Hard plastic feet slide on a smooth floor, so a walking toy gets a gripping piece under each rear corner of its two feet, 200,000 a year. It plugs from below into a hole whose axis is 6.4 mm from both edges of the foot. Measured up from the foot's lower face, the hole has a mouth 8.6 mm wide to 2 mm, a 7.6 mm bore to 4.5 mm and a second 8.6 mm mouth to the top face at 6.5 mm, where nothing may stand out. A child presses it in by hand. It carries up to 3.8 N, is dragged sideways at each step, and must not drop out.

Grip and a push fit both call for a soft material, so pad and stem are one TPE moulding.

The pad is 12.8 mm across, which just reaches the foot's edges, and 2 mm thick, so the heel's hard face stays off the floor. Its rim is rounded by 0.5 mm. With pads only at the rear, the foot leans on its front edge by 2 mm in 52 mm, or 2.2°, so the pad bears on the front part of its face first. The pressure is low even so: 3.8 N on only a tenth of the 109 mm² inside the rounding would be 0.35 MPa.

The stem fills the 7.6 mm bore without play, so dragging doesn't rock it. Behind the bore it swells to an 8.3 mm bead, 0.35 mm proud all round, which opens in the upper mouth and holds the pad in. The tip ends 0.2 mm below the top face.

The stem is hollow, with a wall of about 1.4 mm. That lets the bead fold inward as a child pushes it through, and, once the mould's core pin has been drawn out of the hollow, lets the moulded bead strip out of the steel without slides. The pull-out force has to be tested.

The part in CadQuery (millimetres):

```python
"""Heel pad, upside down: Z = 0 is the foot's lower face, +Z points down to the floor and the stem runs toward -Z."""

import cadquery as cq

PITCH = 13
THICK = PITCH / 2
BORE = 7.6
MOUTH_DEPTH = 2
LEAD_IN = 0.3
LAND = THICK - MOUTH_DEPTH  # from a face to the far end of its bore, where barbs catch
BARB_PLAY = 0.1
PAD_D, PAD_H, PAD_BEAD = 12.8, 2, 8.3

pad = cq.Workplane("XY").circle(PAD_D / 2).extrude(PAD_H).edges(">Z").fillet(0.5)

r, bead, tip = BORE / 2, -LAND - BARB_PLAY, 0.2 - THICK  # a soft stem whose bead opens behind the bore
stem = (
    cq.Workplane("XZ")
    .polyline([
        (2.3, 0),
        (r + 0.05, 0),
        (r, bead),
        (PAD_BEAD / 2, bead - 0.4),
        (r - LEAD_IN, tip),
        (2.4, tip),
    ])
    .close()
    .revolve(360, (0, 0), (0, 1))
)

result = pad.union(stem)
```
